This upright carries a sideboard's left door, and the front left corners of its floor and shelf. 300 a year.

Datum: front edge of the face towards the doorway, at mid-height. Depths run back, widths outward.
- Corner post: in front, from 38 mm outward. Side panel: at 58 mm.
- Side rails: from 38 mm outward, below −272 and above +310 mm.
- Frame rails: centred at ±300 mm, 80 mm high; tenons 9.8 × 50 mm, 20 mm long, centred 15 mm back.
- Floor (12 mm) and shelf (20 mm): undersides at −272 and −10 mm. Tongues reach 16 mm outward, from 30 mm back; inside corners have a 5 mm radius. Both boards widen outward from 75.5 mm back.
- Hinge plates, 18 mm wide: centred 28 mm back at −165 and +185 mm; two 3.5 mm screws each, 32 mm apart, 13 mm into the wood.
- Loads: a child on the door puts 240 N horizontally on each hinge and 280 N down on both; shelf corner 65 N.

One thick ash piece does the work of hinge post, bracket and filler. It measures 57.5 × 75 × 680 mm. The width reaches from the doorway to 0.5 mm short of the side panel, and laps 19.5 mm behind the post for glue. The depth holds the hinge plate and the full tongues, and ends 0.5 mm before the boards widen.

The housings for floor and shelf are 20 mm deep and open at the back, so the boards slide in. The extra 4 mm beyond the tongues clears the radius in the boards' corners.

Outside, 20 mm notches clear the side rails by 0.5 mm sideways, because a stile that pressed outward on them could hold the rail joints open. The lower notch rests on its rail. At the lower notch, 15.5 mm of wood still stands behind the 22 mm mortise.

Plate screws get 2.5 mm pilots, 16 mm deep. The stile is sawn from planed stock, then mortised, housed, notched and drilled on the router.

The part in CadQuery (millimetres):

```python
"""Left hinge stile. It laps behind the front post, out to the side panel. Its origin is halfway up the front edge of the hinge face."""

import cadquery as cq

WIDTH, DEPTH, HEIGHT = 800, 450, 850
TOP_T = 25
OVERHANG = 5
POST = 35
EDGE_R = 2
LOWER_Z = 120
UPPER_H = 40
CASE_X, CASE_Y, CASE_Z = WIDTH / 2 - OVERHANG, DEPTH / 2 - OVERHANG, HEIGHT - TOP_T
INNER_X, INNER_Y, UPPER_Z = CASE_X - POST, CASE_Y - POST, CASE_Z - UPPER_H
FIT, PLAY = 0.2, 0.5  # room in a glued joint, and between faces that slide or must not bear
RECESS = 9
PANEL_T = 6
TENON_T = 10
DOGBONE_D = 3
DOGBONE_IN = 1
OPENING_W, OPENING_H, INSIDE_DEPTH = 300, 250, 360
STILE_W, HINGE_STILE_D, FLOOR_Z, SHELF_T = 44, 75, 215, 20
STOP_H = 80
STOP_TENON_H = 50
FLOOR_T = 12
HOUSING_R = 2.5
SIDE_X, BACK_Y = CASE_X - RECESS - PANEL_T, CASE_Y - RECESS - PANEL_T
FRAME_Y = BACK_Y - INSIDE_DEPTH
FRAME_T = INNER_Y + FRAME_Y
JAMB_X = STILE_W / 2 + OPENING_W
HINGE_STILE_W, STILE_MORTISE, HOUSING_DEEP = SIDE_X - PLAY - JAMB_X, STILE_W / 2, SIDE_X - INNER_X
LEDGE_Z, SHELF_Z = FLOOR_Z - FLOOR_T, FLOOR_Z + OPENING_H
MID_Z = SHELF_Z + SHELF_T / 2
STOP_OFF = MID_Z - FLOOR_Z + STOP_H / 2
STILE_L = 2 * STOP_OFF + STOP_H
DECKS = [(LEDGE_Z, FLOOR_T, 0), (SHELF_Z, SHELF_T, EDGE_R)]  # underside, thickness, radius of the front edge
STILE_NOTCHES = [(LOWER_Z, LEDGE_Z), (UPPER_Z - PLAY, CASE_Z)]  # round the side rails
DOOR_H = 570
DOOR_Z = 200
LEFT = -1
SIDES = (LEFT, 1)
PLATE_BACK = 28
PLATE_PITCH = 32
HINGE_END = 110
HINGE_Z = [HINGE_END, DOOR_H - HINGE_END]
PLATE_SCREW_Z = [DOOR_Z + z + k * PLATE_PITCH / 2 for z in HINGE_Z for k in SIDES]
SMALL_PILOT_D = 2.5
SHORT_PILOT = 16


def dogbones(tenon_h):
    """The holes in the corners of a mortise, across and along it."""
    return [(i * (TENON_T / 2 - DOGBONE_IN), j * ((tenon_h + FIT) / 2 - DOGBONE_IN)) for j in SIDES for i in SIDES]


def mortise(tenon_h):
    """Its square ends set the height of the rail."""
    return (
        cq.Sketch()
        .rect(TENON_T, tenon_h + FIT)
        .push(dogbones(tenon_h))
        .circle(DOGBONE_D / 2)
        .reset()
        .clean()
    )


side = LEFT

stile = (
    cq.Workplane("XY")
    .box(HINGE_STILE_W, HINGE_STILE_D, STILE_L, centered=(True, False, True))
    .edges("|Z")
    .fillet(EDGE_R)
    .translate((side * HINGE_STILE_W / 2, 0, 0))
)

# mortises
stile = (
    stile.copyWorkplane(cq.Workplane("YZ"))
    .pushPoints([(FRAME_T / 2, k * STOP_OFF) for k in SIDES])
    .placeSketch(mortise(STOP_TENON_H))
    .cutBlind(side * STILE_MORTISE)
)

# housings for floor and shelf, open to the back
for z, thickness, edge_r in DECKS:
    housing = (
        cq.Workplane("XY")
        .box(HOUSING_DEEP, HINGE_STILE_D, thickness + FIT, centered=(True, False, False))
        .edges("|X")
        .fillet(HOUSING_R)
        .translate((side * HOUSING_DEEP / 2, FRAME_T + edge_r - HOUSING_R, z - MID_Z))
    )
    stile = stile.cut(housing)

for low, high in STILE_NOTCHES:
    notch = (
        cq.Workplane("XY")
        .box(HOUSING_DEEP, HINGE_STILE_D, high - low, centered=(True, False, False))
        .translate((side * (HINGE_STILE_W - HOUSING_DEEP / 2), 0, low - MID_Z))
    )
    stile = stile.cut(notch)

stile = (
    stile.copyWorkplane(cq.Workplane("YZ"))
    .pushPoints([(PLATE_BACK, z - MID_Z) for z in PLATE_SCREW_Z])
    .circle(SMALL_PILOT_D / 2)
    .cutBlind(side * SHORT_PILOT)
)

result = stile
```
